This part closes one end of a water-filled steel drum that rolls on a lawn: it meets a shell of 300 mm outside and 297.6 mm inside diameter, whose edge stops 14 mm inboard of the drum's end plane, and a 20 mm axle that ends in that plane and is joined to a 60 mm hub plate lying against this part's inner face. It also carries a filling socket with a 42 mm flange outside and a 37.7 mm spigot, placed so that the last water runs out when this end is low. Warm water presses on it with 0.2 bar, its edge must not cut turf in turns, and 10,000 are needed a year.

At 10,000 a year a drawn pan in 1.5 mm DC01 is the cheap way to get a closed end with a soft edge. The rim has a 10 mm radius for the turf. Behind it a 30° joggle stops the shell's edge, and a 297.2 mm neck centres the shell with 0.4 mm of play; its last 5 mm taper as a lead.

The middle is sunk 3 mm, with a ring rib at 50 mm radius to stiffen it. I keep the sunk panel small, so that a flat rim remains from about 92 to 140 mm radius. The 42 mm flange fits there, centred at 117 mm. Seen from inside, this rim is lower than the panel when the end is down, so water collects at the port, apart from about 9 mL held in the rib and 5 mL in the gap between neck and shell. The 38 mm port is cut after necking, when the pan has its final shape. A 26 mm centre hole leaves 3 mm round the axle for its weld to the hub plate.

The model, in OpenSCAD:

```openscad
// Filler head.

$fn = 96;

DRUM_D = 300;
SHELL_T = 1.2;
HEAD_T = 1.5;
RIM_R = 10;
SEAM_AT = 14;  // the heads lie flush with the shell
JOGGLE = 30;  // the slope from rim to neck, on which the shell's end stops
HEAD_DEPTH = 23;  // the neck laps inside the shell and ends in a taper
LEAD_L = 5;
LEAD_IN = 1.5;
RIM_PLAY = 0.4;
HUB_WINDOW = 26;
RIB_R = 50;  // the ring rib in the sunk panel
RIB_H = 3;
RIB_TOP = 4;
RIB_SLOPE = 6;
RIB_BEND = 5;
LAP_R = (DRUM_D - RIM_PLAY) / 2 - SHELL_T;
JOGGLE_RUN = 1 / tan(JOGGLE);
SKIRT = [
    [DRUM_D / 2, SHELL_T * JOGGLE_RUN - SEAM_AT],
    [LAP_R, -RIM_PLAY / 2 * JOGGLE_RUN - SEAM_AT],
    [LAP_R, LEAD_L - HEAD_DEPTH],
    [LAP_R - LEAD_IN, -HEAD_DEPTH]
];
FILLER_PANEL_R = 85;
PORT_AT = 117;
PORT_D = 38;

BEND_STEP = 6;  // degrees per facet of a bend
HEAD_FN = 240;

function heading(a, b) = atan2(b.y - a.y, b.x - a.x);
function along(angle) = [cos(angle), sin(angle)];
function inward(angle) = [sin(angle), -cos(angle)];
function reverse(list) = [for (i = [len(list) - 1 : -1 : 0]) list[i]];

// The arc that rounds a corner between two headings, at a depth into the sheet.
function bend(corner, from, to, radius, depth) =
    let (
        turn = to - from,
        side = turn < 0 ? 1 : -1,  // 1 where the bend's centre is inside the head
        setback = radius * tan(abs(turn) / 2),
        centre = corner - along(from) * setback + inward(from) * side * radius,
        steps = ceil(abs(turn) / BEND_STEP)
    )
    [for (k = [0 : steps]) centre + inward(from + turn * k / steps) * (depth - side * radius)];

// A head's outside: ring rib, sunk panel, rounded rim, and a neck that leads into the shell and centres it.
// Gives the line's points at a depth into the sheet.
function head_line(panel_r, depth = 0) =
    let (
        crest_in = RIB_R - RIB_TOP / 2,
        crest_out = RIB_R + RIB_TOP / 2,
        corners = [
            [HUB_WINDOW / 2, -RIB_H],
            [crest_in - RIB_SLOPE, -RIB_H],
            [crest_in, 0],
            [crest_out, 0],
            [crest_out + RIB_SLOPE, -RIB_H],
            [panel_r, -RIB_H],
            [panel_r + RIB_SLOPE, 0],
            [DRUM_D / 2, 0],
            each SKIRT
        ],
        radii = [
            for (i = [1 : 6]) RIB_BEND,
            RIM_R, 2 * HEAD_T, HEAD_T, 2 * HEAD_T
        ],
        last = len(corners) - 1,
        runs = [for (i = [0 : last - 1]) heading(corners[i], corners[i + 1])]
    )
    [
        corners[0] + inward(runs[0]) * depth,
        for (i = [0 : len(radii) - 1])
            each bend(corners[i + 1], runs[i], runs[i + 1], radii[i], depth),
        corners[last] + inward(runs[last - 1]) * depth
    ];

// Sheet of the heads' thickness, formed to the outside line around the hub window.
module head(panel_r) {
    rotate_extrude($fn = HEAD_FN)
        polygon(concat(head_line(panel_r), reverse(head_line(panel_r, HEAD_T))));
}

module port() {
    translate([-PORT_AT, 0, 0])
        cylinder(d = PORT_D, h = 2 * HEAD_DEPTH, center = true);
}

difference() {
    head(FILLER_PANEL_R);
    port();
}
```
